Body of a 2 to 20 µL pipette that hangs on the index finger. Heights are from its foot, in mm.
- Counter, from below: 18.7 mm flange seated upward at 12.5, clamped with 100 N by an M20 x 1 nut; 15 mm drums; 7.2 mm pinions 9.8 behind the axis; 8.8 mm key at 10.5 to 12.4 and 7.9 mm key at 51 to 55; a 17.5 mm deck at 26 to 27.4 centres it in the bore.
- Drums show sideways at 29 to 50, through a 7.1 x 23.1 mm pane.
- Travelling nut, 15.8 mm with two 2.3 mm slots: stops upward at 89, slides 10, never turns.
- Sleeve, 11.9 mm with a 14.6 mm flange on top, in a 14.3 mm spring: lands at 91 with 35 N.
- Calibration nut, M16 x 1: foot at 102.5.
- Ejector bar behind, 9.3 mm wide up to 49 and 10.1 to 11.2 mm above: travels 9, stops at 80 with 25 N, returns with its pawl against 64; 3.2 mm spring from 66. The 8.7 mm arm of its collar enters the rear slot from below, up to 1.6.
- Snap-on hook cover, 19.2 x 11.4 mm.
- Under 25 mm thick; 15 to 40 °C; ethanol; 50,000 a year.

One body has to hold the stops, the counter and the ejector in line and stay light in the hand. Moulded ABS does this at 15 to 40 °C; its resistance to ethanol is to be tested.

- **Bore:** it narrows upward to a ledge at 89 mm and widens again above it, so one core draws out at each end. The M20 and M16 threads are tapped afterwards.
- **Ledge:** 2 mm thick. In shear, 35 N / (π × 11.9 × 2 mm²) = 0.47 MPa; bending is to be tested.
- **Ribs:** two, 2.1 mm wide at the ledge, enter the travelling nut's slots with 0.1 mm a side and stop it turning.
- **Rear slot:** it gives the pinions room outside the bore and takes the counter's two keys.
- **Ejector channel:** narrowest 40 mm up and wider both ways, so that its two cores release.
- **Hook:** cored from above, which leaves 2.4 mm over the finger, and 1.1 mm at the cover's catch, instead of a 6 mm lump that would sink.

CAD program (build123d, mm):

```python
"""Handle."""

from math import cos, radians, sin, tan
from build123d import *

DRAFT, DRAFT_ANGLE = 0.01, 0.57  # 1 in 100 on bores and walls
SHUT_OFF = 3  # degrees of lean on edges where the two halves of a mould meet
UP = (Align.CENTER, Align.CENTER, Align.MIN)
BODY_R, FLAT_Y, FLAT_W, REAR_X, REAR_W = 11.6, 11.1, 7, 9.75, 14.6
TOP, TOP_SLOPE = 112.3, 9
HOUSING_TOP, HOUSING_X, HOUSING_W, HOUSING_TAPER, HOUSING_WALL = 93.5, 16.6, 12.5, 0.017, 1.4
CHANNEL_X, SLOT_W = 10.7, 9.2
THROAT, FUNNEL, MOUTH_WALL = 40, 1.5, 1  # the ejector channel is narrowest at its throat
WINDOW, WINDOW_L, WINDOW_W = 39.5, 21.6, 5.6
PANE_T = 1
HOOK_X, HOOK_R, HOOK_END, HOOK_W = -18.3, 14.5, 102.1, 14
FINGER_X, FINGER, FINGER_R, FINGER_CROWN = -20.6, 96.5, 12, 4.2
LATCH = 109.6
LATCH_L = 3.2
LATCH_W = 3
SEAT = 2
SHOULDER = 12.5
BORE_R = 8.95
CEILING = 55.5
FOOT_D = 20
FOOT_TAPPED = 9.5
LEDGE, LEDGE_T, LEDGE_HOLE = 89, 2, 8
CAL = 102.5
CAL_H = 8
CAL_D = 16
CAL_THREAD_L = 5.2
CAL_THREAD = CAL - 1.5
SPRING_X, SPRING_SEAT, EJECT_STOP, BLOCK_X, BLOCK_W = 11.8, 66, 80, 13.5, 5.6
PAWL = 64
PAWL_X = 12.7
EJECT = 9
EJECTOR_SPRING = (0.35, 3.2, 26, 31, EJECT_STOP + EJECT - SPRING_SEAT)


def polar(r, angle):
    return r * cos(radians(angle)), r * sin(radians(angle))


def outline(*points, on=Plane.XZ):
    """A face through points: (r, z) of a round piece, or a side view."""
    with BuildSketch(on) as sketch:
        with BuildLine():
            Polyline(*points, close=True)
        make_face()
    return sketch.sketch


def rim(faces):
    """The edges round a patch of faces."""
    edges = [edge for face in faces for edge in face.edges()]
    return [edge for edge in edges if edges.count(edge) == 1]


def top_at(x):
    return TOP - x * tan(radians(TOP_SLOPE))


def bore_r(level):
    return BORE_R - DRAFT * (level - SHOULDER)


def channel_x(level):
    """The ejector channel's front. Beside the pinion slot it leans out to the throat, and from there falls back to the foot."""
    lean = tan(radians(SHUT_OFF)) * (CEILING - min(max(level, THROAT), CEILING))
    return CHANNEL_X - DRAFT * max(level, CEILING) + lean - DRAFT * max(THROAT - level, 0)


def trough(level, front, inset, r):
    """A section of the ejector housing, or of what lies inset within it."""
    back, half = HOUSING_X + HOUSING_TAPER * level - inset, HOUSING_W / 2 + DRAFT * level - inset
    with BuildSketch(Plane.XY.offset(level)) as sketch:
        Polygon((front, -half), (back - 0.1, -half + 0.08), (back, 0), (back - 0.1, half - 0.08), (front, half), align=None)
        fillet(sketch.vertices().group_by(Axis.X)[1], r)
    return sketch.sketch


def hook_side(lift):
    """Side view of all that lies under the handle's top, raised by lift."""
    centre = Vector(HOOK_X, top_at(HOOK_X) - HOOK_R / cos(radians(TOP_SLOPE)))
    crest, left = (centre + polar(HOOK_R + lift, a) for a in (90 - TOP_SLOPE, 180))
    far = crest + polar(50, -TOP_SLOPE)
    with BuildSketch(Plane.XZ) as sketch:
        with BuildLine():
            RadiusArc(left, crest, HOOK_R + lift)
            Polyline(crest, far, (far.X, -1), (left.X, -1), left)
        make_face()
    return sketch.sketch


def finger_room(lift):
    """The saddle under the hook, raised by lift."""
    with BuildPart() as room:
        for side in (-1.4, 0, 1.4):
            with BuildSketch(Plane.XZ.offset(side * HOOK_W / 2)):
                with Locations((FINGER_X + 0.45 * side**2, FINGER + lift + FINGER_CROWN * side**2)):
                    Circle(FINGER_R)
        loft()
    return room.part


def hook_body():
    with BuildPart() as hook:
        with BuildSketch(Plane.XY.offset(HOOK_END)) as plan:
            edge = [(-33, 6.2), (-22, HOOK_W / 2), (-10, HOOK_W / 2), (-6.5, 9.35)]  # it flares into the handle
            Polygon(*((x, -y) for x, y in edge), *edge[::-1], align=None)
            for (x, _), r in zip(edge, (4.5, 60, 6)):
                fillet(plan.vertices().filter_by_position(Axis.X, x - 0.01, x + 0.01), r)
        extrude(amount=15)
        add(finger_room(0), mode=Mode.SUBTRACT)
    return hook.part


def hook_pocket():
    with BuildPart() as pocket:
        with BuildSketch(Plane.XY.offset(107)):
            with Locations((-18.5, 0)):
                RectangleRounded(16.2, 9.4, 1.2)
        extrude(amount=10, taper=-1)
        add(finger_room(2.4), mode=Mode.SUBTRACT)
    return pocket.part


def block_plan():
    """The block that holds the ejector spring, at the level of the pawl's catch."""
    return outline((9.4, -BLOCK_W / 2), (BLOCK_X, -BLOCK_W / 2), (BLOCK_X, BLOCK_W / 2), (9.4, BLOCK_W / 2), on=Plane.XY.offset(PAWL))


tapped = True

with BuildPart() as handle:
    with BuildSketch():
        Circle(BODY_R)
        Rectangle(2 * BODY_R, 2 * FLAT_Y, mode=Mode.INTERSECT)
        split(bisect_by=Plane.YZ, keep=Keep.BOTTOM)
        Polygon((0, -FLAT_Y), (FLAT_W / 2, -FLAT_Y), (REAR_X, -REAR_W / 2), (REAR_X, REAR_W / 2), (FLAT_W / 2, FLAT_Y), (0, FLAT_Y), align=None)
    extrude(amount=TOP + 5)
    add(hook_body())
    extrude(hook_side(0), amount=15, both=True, mode=Mode.INTERSECT)
    fillet([e for e in rim(handle.faces().filter_by(lambda f: f.normal_at().Z > 0.1)) if e.center().Z > HOOK_END + 0.1], 0.6)
    loft([trough(level, REAR_X - 1, 0, 2.5) for level in (0, HOUSING_TOP)])
    chamfer(handle.faces().sort_by(Axis.Z)[0].edges().filter_by(lambda e: e.center().X < REAR_X - 0.1), 0.4)
    chamfer(handle.edges().filter_by_position(Axis.Z, HOUSING_TOP - 0.01, HOUSING_TOP + 0.01).filter_by(lambda e: e.center().X > REAR_X + 0.1), 0.4)
    # Bore with the counter's shoulder, the stop ledge, and threads for the retaining and calibration nuts
    revolve(outline((0, 0), (9.53, 0), (9.41, SHOULDER), (BORE_R, SHOULDER), (bore_r(LEDGE), LEDGE), (LEDGE_HOLE / 2, LEDGE),
                    (LEDGE_HOLE / 2, LEDGE + LEDGE_T), (7.4, LEDGE + LEDGE_T), (7.56, CAL + CAL_THREAD_L),
                    (8.15, CAL + CAL_THREAD_L), (8.3, TOP + 3), (0, TOP + 3)), Axis.Z, mode=Mode.SUBTRACT)
    if tapped:
        Cylinder(FOOT_D / 2, FOOT_TAPPED, align=UP, mode=Mode.SUBTRACT)
        with Locations((0, 0, CAL_THREAD)):
            Cylinder(CAL_D / 2, CAL_H, align=UP, mode=Mode.SUBTRACT)
    rib = ((LEDGE - 20, 7.8, 0.25), (LEDGE - 16, 6.76, 0.89), (LEDGE, 6.6, 1.05))
    for turn in (90, 270):  # pointed guide ribs of the travelling nut
        loft([Rot(Z=turn) * outline((x, -w), (8.8, -w), (8.8, w), (x, w), on=Plane.XY.offset(level)) for level, x, w in rib], ruled=True)
    # Ejector channel, drafted both ways from its throat, and pinion slot with a lead-in for the collar
    mouth = trough(0, channel_x(0), MOUTH_WALL, 1.5)
    throat = Pos(Z=THROAT) * trough(0, channel_x(THROAT), MOUTH_WALL + DRAFT * THROAT, 1.1)
    loft([mouth, throat, *(trough(level, channel_x(level), HOUSING_WALL, 1.1) for level in (THROAT + FUNNEL, CEILING, HOUSING_TOP))], ruled=True, mode=Mode.SUBTRACT)
    extrude(outline((REAR_X, HOUSING_TOP), (12, HOUSING_TOP), (12, TOP), (REAR_X - 0.2, TOP)), amount=10, both=True, mode=Mode.SUBTRACT)
    edge = [(6.4, SLOT_W / 2 + 1), (8.8, SLOT_W / 2), (12, SLOT_W / 2)]  # the slot flares into the bore
    extrude(outline(*((x, -y) for x, y in edge), *edge[::-1], on=Plane.XY), amount=CEILING, taper=DRAFT_ANGLE, mode=Mode.SUBTRACT)
    extrude(outline((0, -5.1), (12, -5.1), (12, 5.1), (0, 5.1), on=Plane.XY), amount=SEAT, taper=25, mode=Mode.SUBTRACT)
    # Block with a rebate for the ejector bar's pawl, and a slit pocket that guides the ejector spring
    extrude(block_plan(), amount=EJECT_STOP - PAWL, taper=DRAFT_ANGLE)
    extrude(block_plan(), amount=CEILING - PAWL, taper=-SHUT_OFF)
    extrude(outline((PAWL_X - 0.25, CEILING), (14.5, CEILING), (14.5, PAWL), (PAWL_X - 0.15, PAWL)), amount=BLOCK_W / 2 + 1, both=True, mode=Mode.SUBTRACT)
    with BuildSketch(Plane.XY.offset(SPRING_SEAT)):
        with Locations((SPRING_X, 0)):
            Circle(EJECTOR_SPRING[1] / 2 + 0.1)
            Rectangle(2.5, 2.4, align=(Align.MIN, Align.CENTER))
    extrude(amount=EJECT_STOP - SPRING_SEAT, taper=-DRAFT_ANGLE, mode=Mode.SUBTRACT)
    # Counter window in a bevelled recess
    with BuildSketch(Plane.XZ.offset(FLAT_Y)):
        with Locations((0, WINDOW)):
            Rectangle(WINDOW_W + 2.8, WINDOW_L + 3)
    extrude(amount=-PANE_T, taper=30, mode=Mode.SUBTRACT)
    with BuildSketch(Plane.XZ.offset(7.5)):
        with Locations((0, WINDOW)):
            Rectangle(WINDOW_W, WINDOW_L)
    extrude(amount=4, mode=Mode.SUBTRACT)
    # Cored hook with the cover's catch
    add(hook_pocket(), mode=Mode.SUBTRACT)
    with Locations((FINGER_X, 0, LATCH)):
        Box(LATCH_L, LATCH_W, 6, mode=Mode.SUBTRACT)
    with Locations((FINGER_X, 0, LATCH - 1)):
        Box(LATCH_L + 1.2, HOOK_W + 1, 2, mode=Mode.SUBTRACT)

result = handle.part
```
